Design the rear closure of a 6 mm motor can with a 5.5 mm bore, for 500,000 motors a year. The can's rear edge is the datum. The rotor's 0.69 mm steel shaft pushes and turns on the closure 0.1 mm inside that edge, at up to 43,000 rpm, and its 1.8 mm commutator reaches to 0.3 mm inside. Two brass terminals, 1.3 mm wide, 0.15 mm thick and barbed, stand at 0 and 180 degrees with their inner faces 1.85 mm from the axis, from 1.55 to 0.1 mm inside the edge. An AWG34 lead, less than 0.6 mm over its insulation, is soldered along the outer face of each and leaves to the rear, where it must be secured against pull. Two dents in the can at 140 and 320 degrees, reaching to 2.55 mm from the axis and 0.5 mm forward, have to lock the closure.

One PA6 moulding insulates the terminals, closes the can and serves as the shaft's thrust bearing. Nylon runs well against a smooth steel tip under light load.

A 5.5 mm plug, 0.8 mm deep, centres it, and a 0.5 mm flange seats on the can's edge. A well 2.3 mm across and 0.7 mm deep clears the commutator and leaves a 0.6 mm floor for the thrust.

Each terminal presses 0.7 mm deep into a slot. A slot 0.8 mm wide on its outer side makes a T and takes the soldered lead, which leaves through a 0.6 mm hole. A cup 0.8 mm across holds glue round the lead.

Two notches, 1 mm wide, receive the dents; their floors lie 2.4 mm from the axis, 0.15 mm clear. All openings lie along the mould's pull. The gate sits in a 0.3 mm pit, so its pip does not stand proud. A second pit and two index notches complete the rear face.

The model, in FreeCAD:

```python
"""End cap. Two T-slots take the terminals and their leads; the floor of its well is the rotor's thrust bearing."""

import FreeCAD as App
import Part
from FreeCAD import Vector

BODY_D, INSIDE_R = 6.0, 0.15
CAN_L = 9.3
CAN_T = 0.25
CAN_BORE = BODY_D - 2 * CAN_T
STAKE_ANGLE = 140
FLANGE_T, CAP_EDGE = 0.5, 0.1
PLUG_L, WELL_D, WELL_DEPTH, LEAD_SLOT_W = 0.8, 2.3, 0.7, 0.8
NOTCH_R, STAKE_NOTCH_W, STAKE_NOTCH_L = 2.4, 1.0, 1.0
INDEX_NOTCH_W, INDEX_ANGLE = 0.7, 45
LEAD_R, LEAD_HOLE, GLUE_CUP_D, GLUE_CUP_DEPTH = 2.35, 0.6, 0.8, 0.3  # the glue round each lead is not drawn
GATE_PIT, MARK_PIT, PIT_D, PIT_DEPTH, PIP_D = (0.6, -1.7), (-0.2, -2.1), 0.65, 0.3, 0.25
TERMINAL_T, TERMINAL_W, TERMINAL_L = 0.15, 1.3, 1.45
TERMINAL_R, TERMINAL_Z = 1.85, 7.75


def rod(d, z0, z1, x=0, y=0):
    """A cylinder from z0 to z1, with its axis at x, y."""
    return Part.makeCylinder(d / 2, z1 - z0, Vector(x, y, z0))


def block(r, length, width, height, z0):
    """A box that runs outward along x from radius r, and up from z0."""
    return Part.makeBox(length, width, height, Vector(r, -width / 2, z0))


def pair(shape, angle=0):
    """Two copies of a shape, opposite each other about the z axis."""
    return [shape.rotated(Vector(0, 0, 0), Vector(0, 0, 1), a) for a in (angle, angle + 180)]


flange = rod(BODY_D, 0, FLANGE_T)
flange = flange.makeFillet(CAP_EDGE, [e for e in flange.Edges if e.CenterOfMass.z > FLANGE_T - 1e-4])
plug = rod(CAN_BORE, -PLUG_L, 0)
plug = plug.makeChamfer(CAP_EDGE, [e for e in plug.Edges if e.CenterOfMass.z < -PLUG_L + 1e-4])
cap = flange.fuse(plug).removeSplitter()

well = rod(WELL_D, -PLUG_L, WELL_DEPTH - PLUG_L)
well = well.makeFillet(INSIDE_R, [e for e in well.Edges if e.CenterOfMass.z > WELL_DEPTH - PLUG_L - 1e-4])

cuts = [well]
cuts += pair(block(NOTCH_R, BODY_D, STAKE_NOTCH_W, STAKE_NOTCH_L, FLANGE_T - STAKE_NOTCH_L), STAKE_ANGLE)
cuts += pair(block(NOTCH_R, BODY_D, INDEX_NOTCH_W, FLANGE_T, 0), INDEX_ANGLE)
cuts += pair(rod(LEAD_HOLE, 0, FLANGE_T, LEAD_R))
cuts += pair(rod(GLUE_CUP_D, FLANGE_T - GLUE_CUP_DEPTH, FLANGE_T, LEAD_R))
cuts += pair(block(TERMINAL_R + TERMINAL_T, BODY_D, LEAD_SLOT_W, PLUG_L, -PLUG_L))
for x, y in (GATE_PIT, MARK_PIT):
    cuts.append(rod(PIT_D, FLANGE_T - PIT_DEPTH, FLANGE_T, x, y))
cuts += pair(block(TERMINAL_R, TERMINAL_T, TERMINAL_W, TERMINAL_L, TERMINAL_Z - CAN_L))
for tool in cuts:
    cap = cap.cut(tool)

pip = rod(PIP_D, FLANGE_T - PIT_DEPTH, FLANGE_T, *GATE_PIT)
result = cap.fuse(pip).removeSplitter()
Part.show(result)
```
